This piece closes the top of a toy quadcopter's X-shaped body. Datum: middle of the aircraft, z = 0 at the joint with the lower shell, arms on the diagonals.

- **Rim to match:** half widths of 25.5, 19.3, 14.6 and 12.7 mm at 64, 90, 118 and 142 mm along each arm; 112 mm across the waist. The lower shell's lip stands 1 mm high, from 0.7 to 1.4 mm inside the rim.
- **Screws, 2 mm tapping:** from below at 75.5 mm on each arm and at x = ±46, through wells that end at z = 6. From above at 122 mm on each arm, into columns that end at z = 11.2.
- **Room:** separate pod covers start at 141 mm. Wiring rises to z = 20 in the middle. Blades sweep above z = 29 from 69 mm outward.

A 30 N knock at 194 mm bends the closed arm by 3.6 N m at the 75.5 mm screw. The electronics inside need air. We build 50,000 a year.

A large visible cover at this volume is an ABS moulding, with a 1.4 mm wall. I dome it to 32 mm at the middle, which clears the wiring and stays clear of the blades' sweep.

Everything draws straight up or down, so the mould needs no slides. That includes the air slots: four on each side of every arm, 1.4 mm wide at their narrow end.

A rebate 1.1 mm high takes the lip and leaves 0.6 mm of wall outside it. Six bosses, 4.4 mm across at their tips, come down to z = 6 and meet the lower wells, so the screws pull boss on well and not on the rim. At 122 mm a sunk well lands on each column at z = 11.2, which ties the two shells together far out on the arm. Cross ribs stiffen the arm at 75.5 and 102 mm.

A star raised by 0.6 mm decorates the crown. The sprue lies in its middle, where a sticker can cover the mark.

The part in build123d (millimetres):

```python
"""Upper shell."""

import functools
import math
from build123d import *

SHAFT_PITCH = 260
ARM = SHAFT_PITCH / math.sqrt(2)
ARMS = (225, 315, 45, 135)  # front at -x, front at +x, rear at +x, rear at -x
SIDES = (1, -1)
WALL = 1.4
RIB = 1.0
DRAFT, FINE_DRAFT = 0.7, 0.55
PILOT, BOSS, PASS, WELL = 1.6, 4.4, 2.3, 4.6  # for 2 mm tapping screws
LIP_HIGH, LIP_INSET, LIP_PLAY = 1.0, 0.7, 0.1
HULL = [
    (39.5, 39.5, 0, 32, 0.70, 0.72, 26, 0.90, 0.74),
    (46, 34, 19, 30.2, 0.70, 0.72, 26, 0.89, 0.75),
    (54, 29.3, 37, 27.2, 0.71, 0.73, 25.5, 0.88, 0.77),
    (64, 25.5, 54, 24.6, 0.73, 0.75, 24.5, 0.88, 0.80),
    (76, 22.3, 70, 22.4, 0.76, 0.77, 23, 0.89, 0.83),
    (90, 19.3, 86, 20.4, 0.78, 0.79, 20.8, 0.89, 0.84),
    (104, 16.7, 102, 18.5, 0.79, 0.80, 18.5, 0.86, 0.82),
    (118, 14.6, 117, 16.8, 0.80, 0.80, 16.4, 0.82, 0.80),
    (131, 13.2, 131, 15.3, 0.80, 0.80, 14.8, 0.80, 0.79),
    (142, 12.7, 142, 14.8, 0.80, 0.80, 13.8, 0.79, 0.78),
    (152, 13.4, 152, 17.3, 0.82, 0.82, 12.9, 0.78, 0.78),
    (161, 15.5, 161, 22, 0.83, 0.88, 12.1, 0.78, 0.78),
    (169, 19, 169, 25.3, 0.82, 0.95, 11.5, 0.78, 0.78),
    (176.5, 22.7, 176.5, 26.4, 0.81, 0.99, 11.1, 0.78, 0.78),
    (ARM, 24, ARM, 26.5, 0.81, 1.0, 11, 0.78, 0.78),
]
RIM_LEAN = 3
COVER_FROM = 141
STAR, STAR_HIGH = [(84, 1), (60, 2.8), (40, 6), (25, 11.4), (17, 17)], 0.6  # the raised star on the crown: one edge, from its point on an arm to the waist
ARM_VENTS = [((76 + 3.4 * k, 24.5 - 0.75 * k), (77.6 + 3.4 * k, 18.6 - 0.75 * k)) for k in range(4)]
ARM_VENT_SILL, VENT_WIDE = 4.5, 1.4
SHELL_MEET = 6  # where the two shells' bosses meet
ROOT_SCREW, WAIST_SCREW = 75.5, 46
ARM_SCREW, ARM_SCREW_Z, ARM_PAD_D, ARM_PAD_TOP = 122, 11.2, 6.4, 17.2


def tan(degrees):
    return math.tan(math.radians(degrees))


def pin(x, y, d, z0, z1):
    return Solid.make_cylinder(d / 2, abs(z1 - z0), Plane((x, y, min(z0, z1))))


def post(x, y, d, root, tip, draft=DRAFT):
    """A round boss or core pin along z, d across at its tip."""
    return Solid.make_cone(d / 2 + abs(tip - root) * tan(draft), d / 2, abs(tip - root), Plane((x, y, root), (1, 0, 0), (0, 0, tip - root)))


def rib(x0, x1, y0, y1, root, tip, draft=DRAFT):
    """A drafted block along z, with these sizes at its tip."""
    grown = 2 * abs(tip - root) * tan(draft)
    with BuildPart() as block:
        with BuildSketch(Plane(((x0 + x1) / 2, (y0 + y1) / 2, root), (1, 0, 0), (0, 0, tip - root))):
            Rectangle(abs(x1 - x0) + grown, abs(y1 - y0) + grown)
        extrude(amount=abs(tip - root), taper=draft)
    return block.solid()


def slot(a, b, wide, root, tip):
    """A drafted, round-ended blade along z, from plan point a to b."""
    a, b = Vector(a), Vector(b)
    with BuildPart() as blade:
        with BuildSketch(Plane((a + b) / 2 + Vector(0, 0, root), b - a, (0, 0, tip - root))):
            SlotCenterToCenter((b - a).length, wide + 2 * abs(tip - root) * tan(DRAFT))
        extrude(amount=abs(tip - root), taper=DRAFT)
    return blade.solid()


def pilot(x, y, mouth, tip):
    """The drafted hole that a tapping screw cuts into."""
    return post(x, y, PILOT + 0.06 - 2 * abs(tip - mouth) * tan(FINE_DRAFT), mouth, tip, FINE_DRAFT)


def screw_boss(x, y, root, tip):
    return post(x, y, BOSS, root, tip).cut(pilot(x, y, tip, root))


def well_wall(x, y, mouth, seat):
    """The cup round a sunk screw; its outer floor lies at seat."""
    return post(x, y, WELL + 2.4, mouth, seat)


def well_hole(x, y, mouth, seat):
    way = math.copysign(1, seat - mouth)
    return post(x, y, WELL, mouth, seat - way * WALL).fuse(pin(x, y, PASS, seat - way * (WALL + 1), seat + way * 0.5))


def both_sides(shapes):
    return [*shapes, *(s.mirror(Plane.XZ) for s in shapes)]


def on_arms(shapes):
    return [s.rotate(Axis.Z, angle) for angle in ARMS for s in shapes]


def eased(rows, before=None, after=None, steps=2):
    """More rows, on a smooth curve through the given ones."""
    before = before or [2 * a - b for a, b in zip(rows[0], rows[1])]
    after = after or [2 * a - b for a, b in zip(rows[-1], rows[-2])]
    chain, out = [before, *rows, after], []
    for four in zip(chain, chain[1:], chain[2:], chain[3:]):
        for t in (k / steps for k in range(steps)):
            out.append([b + t * (c - a + t * (2 * a - 5 * b + 4 * c - d + t * (3 * (b - c) + d - a))) / 2 for a, b, c, d in zip(*four)])
    return [*out, list(rows[-1])]


def hull_sections(side, inset):
    """Curves from the rim up to the ridge (side 1) or down to the keel (-1), fanned out from the waist to the pod."""
    first, last = HULL[1], HULL[-2]
    rows = eased(HULL, (first[1], first[0], -first[2], *first[3:]), (2 * ARM - last[0], last[1], 2 * ARM - last[2], *last[3:]))
    column, sections = 3 if side > 0 else 6, []
    for k, row in enumerate(rows):
        foot, reach = Vector(row[2], 0), Vector(row[0] - row[2], row[1])
        high, out, up = row[column:column + 3]
        rise, square = 0, 1
        if 0 < k < len(rows) - 1:
            a, b = rows[k - 1], rows[k + 1]
            rise = (b[column] - a[column]) / (b[2] - a[2])
            square = Vector(a[1] - b[1], b[0] - a[0]).normalized().dot(reach.normalized())
        reach -= reach.normalized() * inset / square
        high -= inset * math.hypot(1, rise)
        poles = [(1, 0), (1 - 0.38 * high * tan(RIM_LEAN) / reach.length, 0.38 * high), (out, up * high), (0.46, high + 0.46 * reach.X * rise), (0, high)]
        sections.append(Edge.make_bezier(*[foot + reach * r + Vector(0, 0, side * z) for r, z in poles]))
    return sections


@functools.cache
def hull(side, inset=0.0):
    """The solid upper or lower half: a lofted flank on each side of each arm, and a revolved nose."""
    sections = hull_sections(side, inset)
    flank = Shell.make_loft([Wire([s]) for s in sections]).face()
    nose = Face.revolve(sections[-1], -180, Axis((ARM, 0, 0), (0, 0, 1)))
    skin = Shell(on_arms([flank, flank.mirror(Plane.XZ), nose]))
    rim = Wire([e for e in skin.edges() if abs(e.position_at(0.5).Z) < 1e-4])
    return Solid(Shell([*skin.faces(), Face(rim)])).fix()


def seam_face(side, inset):
    return hull(side, inset).faces().filter_by(GeomType.PLANE)[0]


@functools.cache
def crown_room():
    """The room under the upper skin, with the rebate that takes the lower shell's lip."""
    rebate = Solid.extrude(seam_face(1, LIP_INSET - LIP_PLAY).translate((0, 0, -1)), (0, 0, 1 + LIP_HIGH + LIP_PLAY))
    return hull(1, WALL).fuse(rebate)


def upper_inside():
    """Bosses and ribs under the crown"""
    arm = [screw_boss(ROOT_SCREW, 0, 30, SHELL_MEET), well_wall(ARM_SCREW, 0, 20, ARM_SCREW_Z),
           *both_sides([rib(ROOT_SCREW - RIB / 2, ROOT_SCREW + RIB / 2, 1.5, 14, 25, 15)]), rib(102, 102 + RIB, -18, 18, 22, 13)]
    return [*on_arms(arm), *(screw_boss(s * WAIST_SCREW, 0, 24, SHELL_MEET) for s in SIDES)]


def crown_star():
    """Four hollow arcs bound it, and its points run out along the arms."""
    edge = [*STAR, *((y, x) for x, y in STAR[-2::-1])]
    x, y = STAR[0]
    outline = Wire(on_arms([Edge.make_spline([Vector(*p) for p in edge]), Edge.make_three_point_arc((x, -y), (x + y, 0), (x, y))]))
    return Solid.extrude(Face(outline).translate((0, 0, 15)), (0, 0, 20)) & hull(1).translate((0, 0, STAR_HIGH))


@functools.cache
def upper_skin():
    """The crown, with its star and a low pad round the screw well on each arm."""
    return hull(1).fuse(crown_star(), *on_arms([post(ARM_SCREW, 0, ARM_PAD_D, ARM_PAD_TOP - 3, ARM_PAD_TOP, 40)]))


def upper_outside():
    """Vents, the screw well on each arm, and the ends where the pod covers begin."""
    vents = both_sides([slot(a, b, VENT_WIDE, 24, ARM_VENT_SILL) for a, b in ARM_VENTS])
    return on_arms([*vents, well_hole(ARM_SCREW, 0, 20, ARM_SCREW_Z), rib(COVER_FROM, ARM + 30, -30, 30, 30, -0.5)])


@functools.cache
def make_upper_shell():
    with BuildPart() as shell:
        add(upper_skin())
        add(crown_room().cut(*upper_inside()), mode=Mode.SUBTRACT)
        add(upper_outside(), mode=Mode.SUBTRACT)
    return shell.part


result = make_upper_shell()
```
